We need the dark band round a ball-shaped camera robot. Infrared lamps and receivers work through it. Datum: ball's centre, x rearward, z up; skin radius 47.5 mm.

Lower shell: edge through (x, z) −45, −13.4; 0, 4.5; 45, 14.6, with a tongue of radius 46.3, 1.6 high. Cap: edge through −37, 31; −12, 31.7; 14, 26.3; 40, 25. Its four legs, 7 wide, stand 6 and 19 along a plane rising 18° rearward, at y ±24. Two coiled leads pass between them.

Three posts for 2 mm screws end at (−20.5, ±15, 30.3) and (27, 0, 22.9).

About the camera's axis, 9° upward (left, up): lens ring 13 mm at 0, 0; range window 9 mm at 0, 14; heart lamp 11.4 × 12.8 at 16.4, 11.3, a point 7 mm above its lower tip; two status lamps, 14 × 6 together, at −16.5, 11. A 6.4 mm reset fitting sits in the rear joint, with two ears along it, 9.6 mm across and 1.6 high.

The cap passes on 100 N. 100,000 yearly.

The band must look dark and pass infrared, which settles the material: smoked polycarbonate, injection moulded in a polished tool. It is also tough, which suits the cap's load. The wall is 2 mm.

Below, a rebate of 46.45 mm radius fits over the tongue with 0.15 mm of play. Above, a 1.6 mm flange turns inward under the cap. Its opening, 31 by 44 mm, lets the leads through, and four notches 7.4 mm wide hold the cap's legs, each with a funnel at its mouth. Three level pads, 1.8 mm thick, sit on the posts, so the screws go in upright although the shell is tilted.

All windows of the face come from one side core. It moves 27° off the camera's axis, so the lens ring's seat tapers by 29°. The range window's seat leans for the same reason. Heart and status openings run straight along the core's way, with 0.1 mm a side round their lenses.

The model, in build123d:

```python
"""Visor. The origin lies 39 mm below the ball's centre, so heights here are 39 mm more than in the brief; x points rearward and z up."""

import math
from functools import cache
from build123d import *

DRAFT = 0.7
WALL = 2
CLEAR_D = 2.3
GLUE, PLAY = 0.05, 0.1  # a side: in seats that centre themselves, and in straight ones
BALL_R = 47.5
CENTRE_Z = 39
SPLIT_TILT = 18
FACE_TILT = 9
CENTRE = Vector(0, 0, CENTRE_Z)
SPLIT = Plane(Location(CENTRE, (0, -SPLIT_TILT, 0)))  # the shells leave their moulds and go together along its normal
FACE = Plane(CENTRE, x_dir=(0, -1, 0), z_dir=Vector(-1, 0, 0).rotate(Axis.Y, FACE_TILT))  # its normal is the camera's axis
NAPE = Plane(CENTRE, x_dir=(0, 1, 0), z_dir=SPLIT.x_dir)  # its normal is the reset pin's way
FRONT = Plane(CENTRE, x_dir=(0, -1, 0), z_dir=-SPLIT.x_dir)  # its normal is the way of the side core that forms the visor's windows
LOWER_SEAM = [(-52, 20.6), (-45, 25.6), (-34, 33.4), (-22, 38.8), (0, 43.5), (22, 47.5), (45, 53.6), (52, 56)]
UPPER_SEAM = [(-52, 67), (-37, 70), (-24, 71.5), (-12, 70.7), (0, 68), (14, 65.3), (27, 64), (40, 64), (64, 65)]
TONGUE_R = 46.3
TONGUE_H = 1.6
LAP_PLAY = 0.15
FLANGE_T, HATCH = 1.6, (-2, 29, 22)  # the visor's flange and its opening: from, to, half width
VISOR_SCREWS = [(-20.5, -15, 69.3), (-20.5, 15, 69.3), (27, 0, 61.9)]  # tops of the frame's posts
VISOR_PAD_T = 1.8
HOOKS_X = (6, 19)
HOOK_Y = 24
HOOK_W = 7
HOOK_PLAY = 0.2
HOOK_FUNNEL = 0.8
LENS_RING_D = 13
RANGE_AT, RANGE_D = (0, 14), 9
RANGE = FACE.rotated((0, math.degrees(math.asin(RANGE_AT[1] / BALL_R)), 0))  # its normal goes through the middle of the range window
RANGE_TAPER = 29
RANGE_SKEW = 26
HEART_AT = (16.4, 11.3)
HEART = [(0, -7), (3.6, -4), (5.7, -0.2), (5.7, 3.2), (3.8, 5.8), (1.8, 5.8), (0, 3.9)]  # one half of the faceted outline
STATUS_AT, STATUS_PITCH, STATUS_SIZE = (-16.5, 11), 8, 6
LENS_TAPER = 29
FRONT_DEPTH = 18
BEZEL_D = 6.4
BEZEL_EARS = (9.6, 1.6)


def block(x0, x1, y0, y1, z0, z1, draft=DRAFT):
    """A box with the given outline at z0, which narrows by its draft toward z1."""
    with BuildPart() as box:
        with BuildSketch(Plane.XY.offset(z0)):
            with Locations(((x0 + x1) / 2, (y0 + y1) / 2)):
                Rectangle(abs(x1 - x0), abs(y1 - y0))
        extrude(amount=z1 - z0, taper=draft)
    return box.part


def post(at, d, root, tip, on=Plane.XY, draft=DRAFT):
    """A drafted round boss or core pin, d across at its tip."""
    length = abs(tip - root)
    foot = Plane(on.from_local_coords((*at[:2], root)), x_dir=on.x_dir, z_dir=on.z_dir * math.copysign(1, tip - root))
    return Solid.make_cone(d / 2 + length * math.tan(math.radians(draft)), d / 2, length, foot) if draft else Solid.make_cylinder(d / 2, length, foot)


def hole(at, d, start, end, on=Plane.XY):
    return post(at, d, start, end, on, draft=0)


def ball(radius):
    return Solid.make_sphere(radius, SPLIT)


@cache
def under(seam, lift=0.0):
    """All that lies under a seam."""
    with BuildPart() as side:
        with BuildSketch(Plane.XZ):
            with BuildLine():
                line = Spline([(x, z + lift) for x, z in seam])
                Polyline(line @ 1, (seam[-1][0], -60), (seam[0][0], -60), line @ 0)
            make_face()
        extrude(amount=70, both=True)
    return side.part


def under_lower(lift=0.0):
    return under(tuple(LOWER_SEAM), lift)


def under_upper(lift=0.0):
    return under(tuple(UPPER_SEAM), lift)


def cone_seat(d, taper, on=Plane.XY):
    """A seat that is d across on the ball's skin, and tapers enough to leave a side core that comes at a slant.."""
    skin = math.sqrt(BALL_R**2 - d**2 / 4)
    return post((0, 0), d - 8 * math.tan(math.radians(taper)), skin + 2, skin - 4, on, taper)


def on_split(x, y, z):
    """A plane through the point, square to the shells' pull."""
    return Plane((x, y, z), x_dir=SPLIT.x_dir, z_dir=SPLIT.z_dir)


def bezel_notch(side):
    """Half of the reset bezel's seat, open toward the other shell."""
    with BuildPart() as notch:
        with BuildSketch(NAPE.offset(42)):
            Circle(BEZEL_D / 2 + GLUE)
            with Locations((0, side * (2 - BEZEL_EARS[1] / 2 - PLAY))):
                Rectangle(BEZEL_EARS[0] + 2 * PLAY, 4)
        extrude(amount=8)
    return notch.part


def on_skin(at, du=0.0, dv=0.0):
    """A point of the face on the ball's skin, as the side core sees it."""
    u, v = at[0] + du, at[1] + dv
    return tuple(FRONT.to_local_coords(FACE.from_local_coords((u, v, math.sqrt(BALL_R**2 - u * u - v * v)))))[:2]


def heart_outline(grow=0.0):
    with BuildSketch() as heart:
        Polygon(*[on_skin(HEART_AT, u, v) for u, v in [*HEART, *[(-u, v) for u, v in HEART[-2:0:-1]]]], align=None)
        if grow:
            offset(amount=grow)
    return heart.sketch


def status_outline(grow=0.0):
    """The camera lamp, a rounded square, and the radio lamp, a fan."""
    middle, half = STATUS_PITCH / 2, STATUS_SIZE / 2
    with BuildSketch() as lamps:
        Polygon(*[on_skin(STATUS_AT, middle + u * half, v * half) for u, v in ((-1, -1), (1, -1), (1, 1), (-1, 1))], align=None)
        with BuildLine():
            arc = ThreePointArc(*[on_skin(STATUS_AT, u - middle, v) for u, v in ((half + 0.3, 1.2), (0, 2.6), (-half - 0.3, 1.2))])
            Polyline(arc @ 1, on_skin(STATUS_AT, -middle, -2.4), arc @ 0)
        make_face()
        fillet(lamps.vertices(), 0.5)
        if grow:
            offset(amount=grow)
    return lamps.sketch


def range_seat(d):
    """The range window's taper, d across on the skin. It leans, so that it leaves the side core and sets the window upright.."""
    skin, taper, skew = math.sqrt(BALL_R**2 - d**2 / 4), math.tan(math.radians(RANGE_TAPER)), math.tan(math.radians(RANGE_SKEW))
    return Solid.make_loft([Wire.make_circle(d / 2 - depth * taper, Plane((0, depth * skew, skin - depth))) for depth in (-1, 3)], ruled=True)


def seam_height(x):
    """How far the upper seam lies over the split plane, at x along it."""
    seam = Edge.make_spline([SPLIT.to_local_coords(Vector(u, 0, z)) for u, z in UPPER_SEAM])
    return (seam & Plane.YZ.offset(x)).Z


def hook_notch(x, side):
    """A notch in the side of the hatch that holds one of the cap's legs fore and aft, with a funnel at its mouth.."""
    half = HOOK_W / 2 + HOOK_PLAY
    rise = (seam_height(x + half) - seam_height(x - half)) / (2 * half)
    outline = lambda grow, lift: Wire.make_polygon([(x + u * (half + grow), side * y, seam_height(x) + rise * u * (half + grow) + lift)
                                                    for u, y in ((-1, HATCH[2] - 2), (1, HATCH[2] - 2), (1, HOOK_Y + grow), (-1, HOOK_Y + grow))])
    return SPLIT * Solid.make_loft([outline(0, -4), outline(0, -HOOK_FUNNEL), outline(HOOK_FUNNEL + 0.6, 0.6)], ruled=True)


front, rear, half = HATCH
with BuildPart() as room:
    add(ball(BALL_R - WALL))
    add(under_upper(-FLANGE_T), mode=Mode.INTERSECT)
with BuildPart() as rebate:
    add(ball(TONGUE_R + LAP_PLAY))
    add(under_lower(TONGUE_H + 0.2), mode=Mode.INTERSECT)
with BuildPart() as visor:
    add(ball(BALL_R))
    add(under_upper(), mode=Mode.INTERSECT)
    add(under_lower(), mode=Mode.SUBTRACT)
    add(room.part, mode=Mode.SUBTRACT)
    add(rebate.part, mode=Mode.SUBTRACT)
    add(SPLIT * block(front, rear, -half, half, 10, 40, 0), mode=Mode.SUBTRACT)  # hatch under the cap
    add([hook_notch(x, side) for x in HOOKS_X for side in (-1, 1)], mode=Mode.SUBTRACT)
    for x, y, z in VISOR_SCREWS:  # level screw pads
        seat = on_split(x, y, z + VISOR_PAD_T / 2)
        add(hole((0, 0), 6.6, -4, 4, seat) & block(x - 6, x + 6, y - 6, y + 6, z, z + VISOR_PAD_T, 0))
        add(hole((0, 0), 5.4, -4, 6, seat) & block(x - 6, x + 6, y - 6, y + 6, z + VISOR_PAD_T, z + 5, 0), mode=Mode.SUBTRACT)
        add(hole((0, 0), CLEAR_D + 0.3, -4, 4, seat), mode=Mode.SUBTRACT)
    with BuildSketch(FRONT.offset(FRONT_DEPTH)):
        add([heart_outline(PLAY), status_outline(PLAY)])
    extrude(amount=25, mode=Mode.SUBTRACT)
    add(RANGE * range_seat(RANGE_D + 2 * GLUE), mode=Mode.SUBTRACT)
    add(cone_seat(LENS_RING_D + 2 * GLUE, LENS_TAPER, FACE), mode=Mode.SUBTRACT)
    add(bezel_notch(-1), mode=Mode.SUBTRACT)

result = visor.part
```
